- The top skin of a padded gym seat, on which the user sits and slides a little.
- Heights are from the underside of the seat's 15 mm board.
- The foam under it is 340 mm wide at the rear, 310 at the front and 226 long, with 25 mm corners. Its sides are straight up to 30 mm; from there it is crowned to 48 mm, over a shoulder 45 mm wide.
- A separate border strip covers the sides up to 30 mm and is stapled under the board. It has to hold this skin down.
- Sweat, bare skin and disinfectant every day; users up to 136 kg.
- 2,000 a year, from a small upholstery bench.

The skin has to be wiped daily and follow a crown without folds. Polyurethane leather, 1 mm thick, does both: it is cut as one flat panel and stretched over the foam, so no seam crosses the surface that the user sits on.

Its edge turns down over the foam's side, inside the border, and ends 16 mm above the board's underside. That gives 14 mm of overlap below the border's top edge, enough to sew through without the needle running off. The seam lies at the foot of the crown, on the side of the seat, where thighs do not rub on it.

The panel needs no forming tool. The bench cuts it to a pattern, sews it to the border, and pulls both over the foam together.

The part in CadQuery (millimetres):

```python
"""Seat cover."""

from math import cos, hypot, radians, sin
import cadquery as cq

SEAT = {"rear": 340, "front": 310, "length": 226, "height": 48}
PAD_CORNER = 25
CROWN = 18
SHOULDER = 45
BOARD_T = 15
VINYL = 1


def polar(length, angle):
    return cq.Vector(length * cos(radians(angle)), length * sin(radians(angle)))


def pad_corners(pad, grow):
    y = pad["length"] / 2 + grow
    slope = (pad["rear"] - pad["front"]) / 2 / pad["length"]
    middle = (pad["rear"] + pad["front"]) / 4 + grow * hypot(1, slope)
    rear = middle + slope * y
    front = middle - slope * y
    return [(-rear, -y), (rear, -y), (front, y), (-front, y)]


def pad_outline(pad, grow=0, inset=0):
    """The pad seen from above: grown all round, or drawn in with the same corner radius."""
    corners = pad_corners(pad, grow - inset)
    return cq.Sketch().polygon(corners + corners[:1]).vertices().fillet(PAD_CORNER + grow).reset()


def cushion(pad, grow, z):
    """A pad from the height z up: straight to the seam, then crowned."""
    seam = pad["height"] - CROWN
    sections = []
    for angle in range(0, 91, 15):
        height = seam + polar(CROWN + grow, angle).y
        inset = SHOULDER + grow - polar(SHOULDER + grow, angle).x
        outline = pad_outline(pad, grow, inset).faces().val().outerWire()
        sections.append(outline.moved(cq.Location(cq.Vector(0, 0, height))))
    crown = cq.Solid.makeLoft(sections)
    return (
        cq.Workplane("XY", origin=(0, 0, z))
        .placeSketch(pad_outline(pad, grow))
        .extrude(seam - z)
        .union(cq.Workplane(obj=crown))
    )


def cover_top(pad):
    """The top panel; its edge lies inside the border, sewn to it."""
    return cushion(pad, VINYL, BOARD_T + 1).cut(cushion(pad, 0, BOARD_T))


result = cover_top(SEAT)
```
